Mixing warms silicone foam and makes it set early, so chilled water flows around the mixing cup. The jacket closes that water space.

Heights from the cup's lower end, in mm:
- The cup's stainless steel liner has two lands of 75.6 diameter, at 0 to 14 and 231 to 241. Between them it narrows to 66.
- A flange lies above 241 and a nozzle below 0; both are welded to the liner and need room for their welds.
- Two water nipples, 12 in diameter, are welded in: the inlet at 34 and the outlet at 212, 140 degrees apart around the axis.
- Water pressure is 3 bar.
- Foam lagging goes around the outside.

The yearly need is 40.

A plain tube does this job: 304 stainless steel, 80 mm outside with a 2 mm wall. Its 76 mm bore slides over the 75.6 mm lands with 0.2 mm all round, close enough to weld. Around the narrow part of the liner it leaves a water gap of 5 mm.

Those are nominal sizes. Stock tube may be 0.6 mm under on its diameter and 0.2 mm over in its wall, which leaves a bore of 79.4 - 2 x 2.2 = 75 mm, 0.6 mm too small for the lands. So the tube is bought first, and the liner's lands are turned 0.4 mm smaller than its narrowest bore, measured over the weld seam if it has one.

At 3 bar the wall carries 0.3 x 38/2 = 5.7 N/mm², so 2 mm is chosen for easy welding to the liner, not for strength.

The tube is sawn to 231 mm and sits from 5 to 236 mm. It overlaps the lower land by 9 mm and the upper by 5 mm, and leaves 5 mm at each end for the welds of flange and nozzle.

Two 12.1 mm holes take the nipples. With the inlet low and the outlet high, water rises through the jacket and carries most of the air out.

CAD program (OpenSCAD, mm):

```openscad
// Cup jacket.

$fn = 192;

BLOCK_Z = 1484;
CUP_Z = 1233;
CUP_FLANGE_T = 10;
JACKET_D = 80;
CUP_L = BLOCK_Z - CUP_FLANGE_T - CUP_Z;
CUP_PORTS = [[160, 212], [-60, 34]];  // angle, height: water out and in; it rises through the jacket and drives the air out

eps = 0.1;


// A place on a round wall, looking outward.
module radial(r, angle, z) {
    rotate([0, 0, angle])
        translate([r, 0, z])
            rotate([0, 90, 0])
                children();
}

module ring(outside, inside, z0, z1) {
    translate([0, 0, z0])
        difference() {
            cylinder(d = outside, h = z1 - z0);
            translate([0, 0, -eps])
                cylinder(d = inside, h = z1 - z0 + 2 * eps);
        }
}

module drill(d, depth) {
    translate([0, 0, -depth])
        cylinder(d = d, h = depth + eps);
}


difference() {
    ring(JACKET_D, JACKET_D - 4, 5, CUP_L - 5);
    for (port = CUP_PORTS)
        radial(JACKET_D / 2, port[0], port[1])
            drill(12.1, 4);
}
```
